If a travelling solar-panel washer misses its end sensor, this part halts its upper edge. One sits at each end of the washer's travel, well inside the rail's ends, and the same piece must serve both, so 80 are needed a year.

Datum: the right-hand bolt, seen from above; x to the right along the rail, y uphill.

- Mounts under a flat rail ledge 2 mm thick, by two M4 bolts at x = -20 and 0. The ledge ends at y = 17.
- The carriage's striking plate is 3 mm thick and passes at y = 24 to 27. It arrives from +x at the left end and must stop at x = 14. At the right end it arrives from -x and must stop at x = 0.
- A hook on that plate passes 10 below the ledge; stay above it.
- Load: 40 N along x, either way.
- Wet, outdoors.

Two striking positions, 0 and 14, fix a tab 14 mm wide whose two sides serve the two ends. One flat L-shaped piece therefore does both jobs, with no bend and no left or right version. It is laser-cut from 3 mm 5052 and tumbled, and takes 3 mm of the 10 mm above the hook.

The foot is 16 mm wide and runs 8 mm past the far bolt. The tab reaches y = 38, which is 11 mm beyond the striking plate, so a carriage that has ridden a few millimetres uphill still meets it.

The 40 N acts 17.5 mm beyond the foot's edge: 700 N mm on a section of 3 x 14² / 6 = 98 mm³, or 7 MPa. The bolts, 20 mm apart, resist the turning moment of 40 x 25.5 = 1,020 N mm with 51 N each.

The model, in OpenSCAD:

```openscad
// Track stop. Bolted under the track; its tab stands out into the catch plate's way.

$fn = 96;

TRACK_STOP_W = 14;
TRACK_STOP_Y = [194, 232];  // its bolts and its tip
TRACK_STOP_BOLTS = 20;
PLATE = 3;
M4_CLEAR = 4.5;

tip = TRACK_STOP_Y[1] - TRACK_STOP_Y[0];
back = -TRACK_STOP_BOLTS - 8;
half = 8;
corner_r = 2;
eps = 0.01;

module outline() {
    // outer corners, then the inner one
    offset(r = corner_r) offset(delta = -corner_r)
        offset(r = -corner_r) offset(delta = corner_r)
            polygon([
                [back, -half], [TRACK_STOP_W, -half], [TRACK_STOP_W, tip],
                [0, tip], [0, half], [back, half]
            ]);
}

difference() {
    linear_extrude(height = PLATE) outline();
    for (x = [-TRACK_STOP_BOLTS, 0])
        translate([x, 0, -eps])
            cylinder(d = M4_CLEAR, h = PLATE + 2 * eps);
}
```
